Inside a therapy machine's beam, a carriage is driven along a lead screw. One of these parts at each end of the carriage guides it. Heights are from the screw's axis.

- Beam inside: 43 wide, good to 0.3 either way; floor at −21.5, roof at 29, top corners of radius 11.5. Glued lips hang down to 28.2 beside the roof's slot and must not be rubbed.
- At one end a bronze nut passes through into the carriage: body Ø20, flange Ø36 × 6, four M4 screws at ±10.25 both ways, heads 2.2 high. The same four screw positions serve the other end.
- A 6 mm thick strut lies lengthwise above the screw, in the middle, when the leg is straight.
- The outer face lands on two Ø8 buffers, 15 to either side and 16.5 below the axis, and trips a switch lever 21.7 up and about 7 to the side.
- Load: 770 N along the beam, acting 20 above the axis, and up to 650 N downward; speed 30 mm/s.
- Length: 16.5 at most. Quantity: 800 a year.

It has to slide dry on aluminium for hours a day, so I choose acetal. At 800 a year it is milled from plate in one set-up, with every feature reached from one face.

The outline follows the beam with 0.4 mm a side, which covers the extrusion's scatter, and 0.15 at the floor. The top is cut off at 27.5, so a lifted shoe meets the beam's round corners before it can touch the lips.

The shoe is 15 long. An Ø37.4 pocket leaves a 3 mm web, and the nut's flange and screw heads sink into it: 3 + 6 + 2.2 = 11.2 mm. The rim around the pocket still meets the buffers and the switch. A 7 mm slot from the bore upward lets the strut lie down.

With the shoes' middles 60 mm apart, tilting adds 770 × 20 / 60 = 257 N. With all 650 N on one shoe that makes 907 N over some 600 mm², or 1.5 MPa.

CAD program (build123d, mm):

```python
"""Slide shoe. The strut lies in its slot when the leg is straight.

The z axis is the screw's, and y points up; the face on z = 0 lies against the carriage.
"""

from build123d import *

FOOT_H, PAN_T = 3, 1.5
FLOOR = FOOT_H + PAN_T
BEAM_W = 48
BEAM_H = 56
BEAM_WALL = 2.5
BEAM_FLOOR = 3
BEAM_R = 14
LIP_T = 0.8
SCREW_Z = 29
SHOE_L, SHOE_WEB, SHOE_SLOT, NUT_D, NUT_FLANGE, NUT_PITCH = 15, 3, 7, 20, 36, 20.5
SHOE_PLAY, SHOE_FLOOR_PLAY = 0.4, 0.15  # the beam's inside is good to 0.3 either way, EN 12020-2
NUT_BOLTS = [(a * NUT_PITCH / 2, b * NUT_PITCH / 2) for a in (1, -1) for b in (1, -1)]


def beam_section(inset, floor):
    """The beam's outline, or one inside it, about the screw's axis."""
    low = FLOOR - SCREW_Z
    with BuildSketch() as section:
        with Locations((0, low + floor)):
            Rectangle(BEAM_W - 2 * inset, BEAM_H - inset - floor, align=(Align.CENTER, Align.MIN))
        fillet(section.vertices().group_by(Axis.Y)[-1], BEAM_R - inset)
        fillet(section.vertices().group_by(Axis.Y)[0], 1 if inset else 2)
    return section.sketch


BEAM_TOP = FLOOR + BEAM_H
SHOE_TOP, SHOE_POCKET = BEAM_TOP - SCREW_Z - BEAM_WALL - LIP_T - 0.7, NUT_FLANGE + 1.4


def shoe_outline():
    with BuildSketch() as outline:
        add(beam_section(BEAM_WALL + SHOE_PLAY, BEAM_FLOOR + SHOE_FLOOR_PLAY))
        with Locations((0, SHOE_TOP + 5)):
            Rectangle(BEAM_W, 10, mode=Mode.SUBTRACT)
    return outline.sketch


with BuildPart() as shoe:
    with BuildSketch():
        add(shoe_outline())
        Circle(NUT_D / 2 + 0.25, mode=Mode.SUBTRACT)
        Rectangle(SHOE_SLOT, BEAM_H, align=(Align.CENTER, Align.MIN), mode=Mode.SUBTRACT)
        with Locations(NUT_BOLTS):
            Circle(2.15, mode=Mode.SUBTRACT)
    extrude(amount=SHOE_L)
    with Locations((0, 0, SHOE_L)):
        Hole(SHOE_POCKET / 2, SHOE_L - SHOE_WEB)

result = shoe.part
```
